A hand-lever shear cuts mild steel sheet up to 1.5 mm thick between a swinging upper blade and this straight, fixed one, on which the sheet also lies, so nothing may stand above its edge. Measured from the left end, back face and milled top of the steel bed, the seat is a flange 590 mm long, 60.3 mm deep and 9.0 mm thick; the edge lies 12.3 mm above it, the upper blade's flat face passes 8.4 mm behind the back face, the crossing travels from 75 to 590 mm, and a stop block occupies the seat up to 55.5 mm. The blade gap must be adjustable to 0.14 mm at the left and 0.02 mm at the right, with 1 mm of movement for regrinding; the load is 4,300 N down on the edge and 860 N forwards, in a dry shop, for 1,000 blades a year.

The edge has to stay sharp in steel sheet and hold a gap of hundredths of a millimetre, so I use O1 tool steel, milled, oil-hardened and then ground. The blade is 520 mm long and starts at 70 mm, so the edges still overlap by 5 mm at the first crossing.

Four M10 screws at 140 mm pitch sit in 13 mm holes. Their 20 mm washers can shift 1.2 mm each way on the pocket floors, which gives the gap setting and the regrinding movement. The 24 × 8 mm pockets sink the heads 0.5 mm below the sheet. Their floor corners are rounded to 0.76 mm, as sharp ones could crack in hardening.

At an estimated 20 kN each, the screws hold 4 × 20 × 0.12 = 9.6 kN by friction, against 860 N. 

The edge is square, with a 7 mm land. Below it, 3 degrees of relief clears the passing blade.

The model, in OpenSCAD:

```openscad
// Lower blade. The origin is the middle of its underside, on the bed's milled top, 330 mm from the bed's
// left end and 17 mm in front of its back face. x runs to the right, y to the back, where the cutting edge is.

$fn = 96;
eps = 0.01;

LOWER_L = 520;
LOWER_W = 50.6;
LOWER_T = 12.3;
LOWER_PITCH = 140;
BLADE_SCREWS = [-1.5, -0.5, 0.5, 1.5];  // pitches from the middle
// square cutting edge, relieved under its land
RELIEF = 3;
LAND = 7;
// oversize holes and their counterbores
SETTING_D = 13;
POCKET_D = 24;
POCKET_DEPTH = 8;
POCKET_R = 0.762;
LOWER_HOLES = [for (n = BLADE_SCREWS) n * LOWER_PITCH];

back = LOWER_W / 2;
under = (LOWER_T - LAND) * tan(RELIEF);

module bar() {
    rotate([90, 0, 90])
        linear_extrude(LOWER_L, center = true)
            polygon([
                [-back, 0],
                [back - under, 0],
                [back, LOWER_T - LAND],
                [back, LOWER_T],
                [-back, LOWER_T]
            ]);
}

// counterbore with a filleted floor, its floor at z = 0
module pocket() {
    rotate_extrude()
        polygon(concat(
            [[0, 0]],
            [for (i = [0 : 12])
                let (a = -90 + i * 90 / 12)
                [POCKET_D / 2 - POCKET_R + POCKET_R * cos(a),
                 POCKET_R + POCKET_R * sin(a)]],
            [[POCKET_D / 2, POCKET_DEPTH + eps], [0, POCKET_DEPTH + eps]]
        ));
}

module setting_hole() {
    translate([0, 0, -eps])
        cylinder(d = SETTING_D, h = LOWER_T - POCKET_DEPTH + 2 * eps);
    translate([0, 0, LOWER_T - POCKET_DEPTH])
        pocket();
}

difference() {
    bar();
    for (x = LOWER_HOLES)
        translate([x, 0, 0])
            setting_hole();
}
```
